Low down at each end of the robot's hull, something has to tie the two side walls together and back up the thin end wall. The side walls' inner faces are 198 apart. One M4 screw comes through each of them, 5 mm in from the end wall's inner face. Two more M4 screws come through the end wall at the same height, 80 either side of the middle.

From that screw line there is room for 7 mm up and 11 mm down to the hull floor, and for 11 mm inward from the end wall. A towed nozzle hangs on the rear wall; if it snags at one end, allow 320 N of pull on a single end-wall screw. The hull is closed and dry. We need 300 a year.

A straight bar does it, sawn from 10 mm square aluminium to 198 long. Square stock puts the end threads on the bar's centre with one face flat against the end wall, so nothing needs milling.

The worst case is 320 N at a screw 19 mm from one end: 320 × 19 × 179 / 198 = 5.5 N m. The 4 mm cross hole leaves 6 x 10 of section there, 100 mm³, so the stress is 55 MPa, well within this alloy.

The end threads are M4, 10 deep. With their drill points they stop about 5 mm short of the cross holes. The cross holes are tapped right through and give 10 mm of thread.

CAD program (FreeCAD, mm):

```python
"""Cross bar."""

import FreeCAD as App
import Part
from FreeCAD import Vector

PITCH = {3: 0.5, 4: 0.7, 5: 0.8, 8: 1.25}
TAP_DRILL = {3: 2.5, 4: 3.3, 5: 4.2, 8: 6.8}
HULL_Y = 99
BAR = 10
WALL_SCREW_Y = 80
SIDE_THREAD = 10
X = Vector(1, 0, 0)
Y = Vector(0, 1, 0)


def bore(shape, at, along, d, depth):
    return shape.cut(Part.makeCylinder(d / 2, depth, at, along))


def tapped(shape, at, along, size, depth):
    """A blind thread, drilled three pitches deeper."""
    shape = bore(shape, at, along, size, depth)
    return bore(shape, at, along, TAP_DRILL[size], depth + 3 * PITCH[size])


bar = Part.makeBox(BAR, 2 * HULL_Y, BAR, Vector(-BAR / 2, -HULL_Y, -BAR / 2))
for s in (-1, 1):
    bar = tapped(bar, Vector(0, s * HULL_Y, 0), Y * -s, 4, SIDE_THREAD)
    bar = bore(bar, Vector(-BAR / 2, s * WALL_SCREW_Y, 0), X, 4, BAR)

result = bar
Part.show(result)
```
